Needed: a dust cap for an upright liquid nitrogen inlet while its supply line is off.

- The inlet ends in a KF40 flange, 55 mm across, whose cylindrical rim is 3 mm high. Below it a 38.1 mm neck runs down for more than 150 mm.
- It goes on and comes off by hand, without tools.
- Nitrogen left in the pipe may boil. The cap must lift before 50 mbar builds up.
- It may meet metal near 77 K, and it stays on during a 150 °C bake.
- It must not scratch the flange's sealing face.
- Four a year.

Few plastics stand both 77 K and 150 °C. PTFE does, and it is too soft to mark the sealing face. Four pieces a year are turned and bored from rod.

The cap is a plain cup with a 3 mm top. Its bore is 56.5 mm, 1.5 mm over the flange, so that it sits loose. A bore of 54.95 mm, 0.05 mm under the flange, would stay on by its grip. But the flange's rim sits right under the closed top, so it would have to stretch and bend that top as well as the wall, which takes roughly 100 N. At a friction of 0.1, grip and weight together would hold about 11 N. Over the flange's 2,376 mm² that is some 45 mbar, so even a warm cap wouldn't be sure to lift in time. Toward 77 K, PTFE shrinks by about 1 mm here and would clamp on the rim, so a cold cap would miss the 50 mbar limit: the wall alone would then grip with over 100 N, or more than 400 mbar. Waiting until the inlet has warmed is no cure, as it may turn cold again under the cap.

The 56.5 mm bore clears the flange by about 0.4 mm even at 77 K, and only the cap's weight of 0.8 N holds it down. Over the 41 mm recess in the flange's face that is about 6 mbar. Frost is still an open risk: damp air reaches the cold rim from below and may freeze the cap to it. At 50 mbar the gas lifts with only 6.7 N, so a first cap must be left overnight on a cold inlet and then come off on a spring balance at less than that.

In a bake the PTFE grows and the cap sits looser still, but the inlet is upright and the cap stays on by its weight.

The skirt is 60 mm outside and reaches 80 mm down round the neck. A 64 mm rim at the top gives fingers an edge to pull on.

CAD program (CadQuery, mm):

```python
"""Nitrogen cap."""

import cadquery as cq

KF40_D = 55


def make_nitrogen_cap():
    """Keeps dust out of an inlet whose transfer line is off."""
    body = cq.Workplane("XY").workplane(offset=-80).circle((KF40_D + 5) / 2).extrude(78)
    flange = cq.Workplane("XY").workplane(offset=-2).circle((KF40_D + 9) / 2).extrude(5)
    # Stays loose on the flange when the PTFE shrinks at 77 K
    bore = cq.Workplane("XY").workplane(offset=-80).circle((KF40_D + 1.5) / 2).extrude(80)
    return body.union(flange).cut(bore)


result = make_nitrogen_cap()
```
